Two of these springs, side by side on one hinge, keep a hand clamp shut. Dimensions are from the hinge's axis, with the clamp closed on its work.

1. Together they press the clamp's jaws shut with 44 N, 37 mm from the hinge.
2. They sit on a sleeve 7.6 mm outside and 39.4 mm long, which the pair shares. The round foot of the funnel that the clamp holds comes to 7 mm from the axis.
3. Each pushes two levers apart on the handle side. The levers' inner faces are flat and parallel there, 12.25 mm above and below the axis. The ends slide on soft anodised aluminium and must not dig in.
4. Squeezing the handles turns the levers 21.7° towards each other. The hand, on a 78 mm arm, should need well under 60 N.
5. Steam at 121 °C, with no rust.
6. 4,000 a year.

Each spring owes half of 44 × 37, about 810 N·mm, with the clamp closed. A soft spring wound well up keeps the hand force from climbing steeply. I use 2.6 mm wire of stainless spring steel 301, with a mean coil of 10.8 mm and about 6.4 turns once fitted. That gives some 34 N·mm a degree, so fitting winds it 24°.

The program draws the spring so wound, with its legs 46.7° apart. Finished and free, it must have them 70.7° apart, with a mean coil of 10.9 mm and 6.3 turns. Presetting brings the legs closer, so it is coiled with them somewhat wider than that. Coiled as drawn, it would not press at all with the clamp closed.

With the handles squeezed the winding is 45.7°, and the pair asks for about 40 N at the hand. The wire then bends at 32 × 1,535 / (π × 2.6³) = 890 MPa, so the springs are stress-relieved and preset.

The coil's inside is 8.2 mm, 0.3 mm a side on the sleeve. Load winds it tighter, by only 0.1 mm over the squeeze, so it stays free. The outside is 13.4 mm, which leaves 0.3 mm to the funnel's foot. The play on the sleeve can just close that gap, so there is no room for a larger coil. The pair takes up 38.7 mm of the sleeve.

Each leg runs 14 mm out and ends in a bend of the coil's own radius, so a round back slides on the lever and not a cut end.

The part in CadQuery (millimetres):

```python
"""Spring as fitted, with the clamp closed: wound 24 degrees tighter than when it is free. The hinge's axis is z."""

from math import asin, cos, degrees, radians, sin
import cadquery as cq

LEVER_T = 2
HINGE_H = 14.25
WIRE_D, COIL_D, COIL_PITCH, COILS, LEG = 2.6, 10.8, 2.7, 6, 14
FOOT_ANGLE, TOE = 38, 2.5  # each leg ends in a bend of the coil's radius, which slides on the lever
LEG_ANGLE = degrees(asin((HINGE_H - LEVER_T - (COIL_D + WIRE_D) / 2) / LEG))
WOUND = 360 * COILS + 180 - 2 * LEG_ANGLE
COIL_L = COIL_PITCH * WOUND / 360

coil = cq.Wire.makeHelix(COIL_PITCH, COIL_L, COIL_D / 2).Edges()[0]
path = [coil]
bend = radians(FOOT_ANGLE)
for end, out in ((0, -1), (1, 1)):  # the legs stand square to the coil's axis
    start = coil.positionAt(end)
    axis = cq.Vector(0, 0, out)
    way = axis.cross(start).normalized()
    side = axis.cross(way)
    knee, ankle = start + way * WIRE_D, start + way * LEG
    foot = ankle + way * (COIL_D / 2 * sin(bend)) + side * (COIL_D / 2 * (1 - cos(bend)))
    toe = foot + (way * cos(bend) + side * sin(bend)) * TOE
    path += [
        cq.Edge.makeSpline([start, knee], tangents=[coil.tangentAt(end) * out, way]),
        cq.Edge.makeLine(knee, ankle),
        cq.Edge.makeTangentArc(ankle, way, foot),
        cq.Edge.makeLine(foot, toe),
    ]
wire = cq.Wire.assembleEdges(path)

result = (
    cq.Workplane(cq.Plane(origin=wire.positionAt(0), normal=wire.tangentAt(0)))
    .circle(WIRE_D / 2)
    .sweep(wire, transition="transformed")
)
```
